Seals a service hatch in the flat deck of an outdoor robot, to IP54. All sizes in mm from the middle of the opening, y to the rear.

- Opening in the deck: 354 × 136, corners R10.
- Cover: 2 thick aluminium, overlapping the opening by 18 all round.
- Ten M5 screws at (±186, ±77), (±186, 0), (±62, 77) and (±128, −77). A structure that overhangs the front edge keeps screws out of the 256 between the last two.
- A spacer ring, 10 across and 2 high, sits round each screw and sets the gap.
- The cover's front edge has a stiffening lip over the middle 224, and the deck has a rib below. Both still bow if they are pushed apart.
- The cover is taken off often, and the seal must stay with it.
- Yearly need: 100.

The long span at the front decides this gasket. Elsewhere the screws are at most 124 mm apart and the cover stays flat. Over 256 mm, the seal's own push lifts the cover and opens the gap that it should close.

The foam is soft closed-cell EPDM, 3 mm thick, squeezed to 2 mm by the spacers. At roughly 30 kPa, a band 18 mm wide pushes with about 0.54 N/mm, or 138 N over the span. I narrow it to 10 mm along the middle 224 mm, where the lip is. The push falls to about 84 N and the bow with it, to a little over half. The other sides keep the full 18 mm, which leaves foam on both sides of each 10 mm spacer hole.

The narrow part lies in the middle of the band, 4 mm in from each edge. The outside is 390 × 172 mm.

It is laser cut in one piece, so there are no joints to leak, and its sticky side holds it to the cover.

The part in FreeCAD (millimetres):

```python
"""Hatch gasket. Narrow between the two front screws, so that its push doesn't bow the cover over that long span.

Here y is measured from the robot's drive axle, so the middle of the opening lies at y = 544. The deck's face is z = 0.
"""

import FreeCAD as App
import Part
from FreeCAD import Vector


def mirrored(*points):
    """Each point, and its twin on the other side of x = 0."""
    return [(side * x, y) for x, y in points for side in ((1, -1) if x else (1,))]


def rim_screws(x, ends, band, spread=None):
    """Ten points along the middle of a band that goes round an opening; the two inner ones in front may be spread."""
    side, front, rear = x + band / 2, ends[0] - band / 2, ends[1] + band / 2
    return mirrored((side, front), (side, (front + rear) / 2), (side, rear), (spread or side / 3, front), (side / 3, rear))


FOAM_T = 3
FOAM_W = 18
FOAM_SPACER = 10
HATCH_X = 177
HATCH_Y = (476, 612)
HATCH_SPREAD = 128
HATCH_LIP = (224, 11)
HATCH_BAND = 10  # the gasket's width along that lip
HATCH_SCREWS = rim_screws(HATCH_X, HATCH_Y, FOAM_W, HATCH_SPREAD)


def opening(ends, more=0):
    """A service opening between its ends, or what is so much larger all round."""
    box = Part.makeBox(2 * (HATCH_X + more), ends[1] - ends[0] + 2 * more, FOAM_T,
                       Vector(-HATCH_X - more, ends[0] - more, 0))
    corners = [e for e in box.Edges if abs(e.Vertexes[0].Z - e.Vertexes[-1].Z) > FOAM_T / 2]
    return box.makeFillet(10, corners)


def opening_gasket(ends, screws):
    gasket = opening(ends, FOAM_W).cut(opening(ends))
    holes = [Part.makeCylinder(FOAM_SPACER / 2, FOAM_T, Vector(x, y, 0)) for x, y in screws]
    return gasket.cut(holes)


gasket = opening_gasket(HATCH_Y, HATCH_SCREWS)
strip = (FOAM_W - HATCH_BAND) / 2
for y in (HATCH_Y[0] - FOAM_W, HATCH_Y[0] - strip):
    gasket = gasket.cut(Part.makeBox(HATCH_LIP[0], strip, FOAM_T, Vector(-HATCH_LIP[0] / 2, y, 0)))

result = gasket
Part.show(result)
```
